This housing closes a small air drive's vane chamber and carries the shaft's rear bearing. Datum: the joint face of the front housing, z rearward; angles start between the ports.

- Chamber: Ø18, z −4.2 to 5.8. The front housing has a Ø21.2 recess, 4.2 deep, whose floor is the chamber's front wall. O-ring 19.5 × 1.
- Rubber lips slide in from the front, 0.2 oversize in radius.
- Divider pegs: Ø2 × 1.4 into the rear wall, R6.5, ±40°.
- Bearing 4 × 9 × 4 from z 6.6.
- Stop plate at z 11.2: spigot Ø16.96 × 0.8, hollow inside Ø15.2, where the bearing's end stands; M2 screws at R12.5, 45° and 225°, and at R11.5, 135° and 315°.
- Four M2 screws forward, R12.5, every 90°, heads below the plate.
- Dowels Ø2.5, R12.6: one held here at 160°, 4 mm proud forward; one entering 2.35 from behind at 205°.
- Two M3 ports, 10 apart; 8 bar; 180° in about 0.13 s.
- Outside at most Ø29.8.
- 5,000 a year.

Bearing seat, chamber and spigot recess must share one axis, so I turn them from 6061-T6 bar, then mill, drill and anodise. The whole bore is in this piece, on a nose that enters the recess, so no lip crosses the joint. The outer face stands back 0.05 mm, which lets the nose seat on the front wall. The bore's mouth is flared 0.4 mm over 1 mm to lead the lips in.

The O-ring groove leaves 0.8 mm of wall over the chamber. At 8 bar that sees 0.8 × 9 / 0.8 = 9 MPa. The bearing seat is 0.012 under 9 mm for a press fit. That size holds after anodising: a film of 10 µm takes about 0.01 mm off the bore, so the seat is masked, or turned that much larger.

The ports stand at ±20°, which makes 10 mm at the surface. Each thread's core hole stops 0.8 mm short of the bore, and a 0.3 mm hole through that floor meters the air; the stroke time is an estimate to test. The forward screws' heads lie in pockets 2.7 deep, open to the outside, since a 4.6 mm pocket round the screw breaks through there anyway.

CAD program (CadQuery, mm):

```python
"""Rear housing.

z = 0 is the front housing's joint face. CHAMBER_Z, ORING_Z and PORT_STATION count from its flange face, FLANGE_T further forward.
"""

import math
import cadquery as cq

SEAM = 0.1  # edges where the round sections meet
LEAD = 0.3  # lead-in chamfers
PLAY = 0.04
POINT = 118  # degrees, of drills
M2, M2_PITCH, M2_CLEAR = 2, 0.4, 2.2
M3, M3_PITCH = 3, 0.5
SINK = 0.2  # countersink beyond a thread
RUN_OUT = 2  # pitches drilled beyond a blind thread
FLANGE_T = 9.8
NOSE_D = 21.2
BORE = 18
CHAMBER_W = 10
CHAMBER_Z = 5.6
FLARE, FLARE_L = 0.4, 1  # the bore's mouth leads the lips in, and their front corners fill it
ORING_DEEP = 0.8
ORING_WIDE = 1.4
ORING_Z = 7.9
PEG_R = 6.5
PEG_ANGLE = 40
PEG_HOLE, PEG_DEPTH = 2.2, 1.7
BODY_D, REAR_L = 29.4, 11.2
JOINT_GAP = 0.05  # outside, so that the nose seats on the front wall and leaves no slit beside the lips
SCREW_R, POCKET_W, POCKET_H = 12.5, 4.6, 2.7
HOUSING_ANGLES = (0, 90, 180, 270)
PORT_STATION, PORT_ANGLE, SPOT_D, SPOT_H = 15, 20, 6.2, 0.4  # M3 ports, 10 apart
PORT_THREAD = 3.5
RESTRICTOR_D = 0.3  # in each port's floor: 180 degrees take 0.13 s, and 0.05 kg cm2 arrives with 3 mJ, or 10 after a short stroke
REAR_PASS, REAR_WALL = 6, 0.8  # the hole clears the inner ring
RECESS_D, RECESS_H = 17, 1  # centres the stop plate
KIT_ANGLES = (45, 225)
KIT_THREAD = 4.4
DOWEL_L = 8
DOWEL_R = 12.6
DOWEL_ANGLE = 205
DOWEL_SEAT, DOWEL_HOLE, DOWEL_DEPTH = 2.48, 2.55, 2.8  # tight for the joint's dowel, free for the stop plate's
JOINT_DOWEL_ANGLE, DOWEL_PILOT, REAM_SHORT = 160, 2.35, 0.6  # a second one clocks the housings before the divider's pegs enter
REAR_BEARING = (4, 9, 4)
SEAT_UNDER = 0.012
PLATE_SCREW_R = 11.5
PLATE_ANGLES = (135, 315)
NOSE_L = FLANGE_T - CHAMBER_Z
REAR_CHAMBER = CHAMBER_W - NOSE_L
REAR_SEAT = REAR_CHAMBER + REAR_WALL


def around(radius, angles, z=0):
    """Places on a circle about the axis, each with its x pointing outward."""
    return [cq.Location((0, 0, 0), (0, 0, 1), angle) * cq.Location((radius, 0, z)) for angle in angles]


def turned(*corners):
    """Solid of revolution about z, from the (diameter, z) corners of its half section."""
    return cq.Workplane("XZ").polyline([(d / 2, z) for d, z in corners]).close().revolve(360, (0, 0), (0, 1))


def rims(body, *places):
    """The circular edges about the axis at (diameter, z)."""
    return body.edges("%CIRCLE").filter(
        lambda e: any(abs(2 * e.radius() - d) < 1e-4 and abs(e.Center().z - z) < 1e-4 for d, z in places))


def cut_at(body, tool, places):
    """The body with the tool cut from it at each place."""
    for place in places:
        body = body.cut(tool.val().moved(place))
    return body


def tip_of(d):
    """Length of a drill's point."""
    return d / 2 / math.tan(math.radians(POINT / 2))


def drilled(d, depth):
    """A blind hole with the drill's point, from z = 0 downward."""
    return turned((0, 0), (d, 0), (d, -depth), (0, -depth - tip_of(d)))


def sunk(d, depth, sink=SINK):
    """A blind, countersunk hole from z = 0 downward."""
    return turned((0, 0), (d + 2 * sink, 0), (d, -sink), (d, -depth), (0, -depth - tip_of(d)))


def tapped(d, pitch, depth, flat=False):
    """A blind, countersunk thread from z = 0 downward; its core hole ends in a drill's point, or flat."""
    core, floor = d - pitch, -depth - RUN_OUT * pitch
    return turned((0, 0), (d + 2 * SINK, 0), (d, -SINK), (d, -depth), (core, -depth), (core, floor),
                  (0, floor if flat else floor - tip_of(core)))


def screw_pockets(angles, width, z):
    """Pockets for screw heads, open to the outside."""
    return (cq.Workplane("XY", origin=(0, 0, z))
            .pushPoints(around(SCREW_R + width / 2, angles))
            .slot2D(2 * width, width))


seat_d, floor, pilot_d = REAR_BEARING[1] - SEAT_UNDER, REAR_L - RECESS_H, NOSE_D - PLAY
housing = turned((BORE + 2 * FLARE, -NOSE_L), (pilot_d, -NOSE_L), (pilot_d, JOINT_GAP), (BODY_D, JOINT_GAP), (BODY_D, REAR_L),
                 (RECESS_D, REAR_L), (RECESS_D, floor), (seat_d, floor), (seat_d, REAR_SEAT), (REAR_PASS, REAR_SEAT),
                 (REAR_PASS, REAR_CHAMBER), (BORE, REAR_CHAMBER), (BORE, FLARE_L - NOSE_L))
oring_groove = (cq.Workplane("XZ")
                .moveTo(NOSE_D / 2, ORING_Z - FLANGE_T)
                .rect(2 * ORING_DEEP, ORING_WIDE)
                .revolve(360, (0, 0), (0, 1)))
housing = housing.cut(oring_groove)
housing = rims(housing, (BODY_D, JOINT_GAP), (BODY_D, REAR_L)).chamfer(SEAM)
housing = rims(housing, (pilot_d, -NOSE_L), (RECESS_D, REAR_L), (seat_d, floor)).chamfer(LEAD)
housing = housing.cut(screw_pockets(HOUSING_ANGLES, POCKET_W, REAR_L).extrude(-POCKET_H))
screw_hole = cq.Workplane("XY").circle(M2_CLEAR / 2).extrude(REAR_L)
housing = cut_at(housing, screw_hole, around(SCREW_R, HOUSING_ANGLES))
housing = cut_at(housing, tapped(M2, M2_PITCH, KIT_THREAD),
                 around(SCREW_R, KIT_ANGLES, REAR_L) + around(PLATE_SCREW_R, PLATE_ANGLES, REAR_L))
housing = cut_at(housing, drilled(DOWEL_HOLE, DOWEL_DEPTH), around(DOWEL_R, [DOWEL_ANGLE], REAR_L))

flip = cq.Location((0, 0, 0), (1, 0, 0), 180)
joint_dowel = (cq.Workplane("XY").circle(DOWEL_SEAT / 2).extrude(-DOWEL_L / 2)
               .union(drilled(DOWEL_PILOT, DOWEL_L / 2 + REAM_SHORT)))
housing = cut_at(housing, joint_dowel, [place * flip for place in around(DOWEL_R, [JOINT_DOWEL_ANGLE], JOINT_GAP)])
housing = cut_at(housing, sunk(PEG_HOLE, PEG_DEPTH, LEAD),
                 [place * flip for place in around(PEG_R, (PEG_ANGLE, -PEG_ANGLE), REAR_CHAMBER)])

# Ports: spot face, M3 thread, and a restrictor into the chamber on each side of the divider
spot_r = BODY_D / 2 - SPOT_H
outward = cq.Location((0, 0, 0), (0, 1, 0), 90)
ports = [place * outward for place in around(spot_r, (PORT_ANGLE, -PORT_ANGLE), PORT_STATION - FLANGE_T)]
housing = cut_at(housing, cq.Workplane("XY").circle(SPOT_D / 2).extrude(2 * SPOT_H), ports)
housing = cut_at(housing, tapped(M3, M3_PITCH, PORT_THREAD, flat=True), ports)
housing = cut_at(housing, drilled(RESTRICTOR_D, spot_r - BORE / 2 + LEAD), ports)

result = housing
```
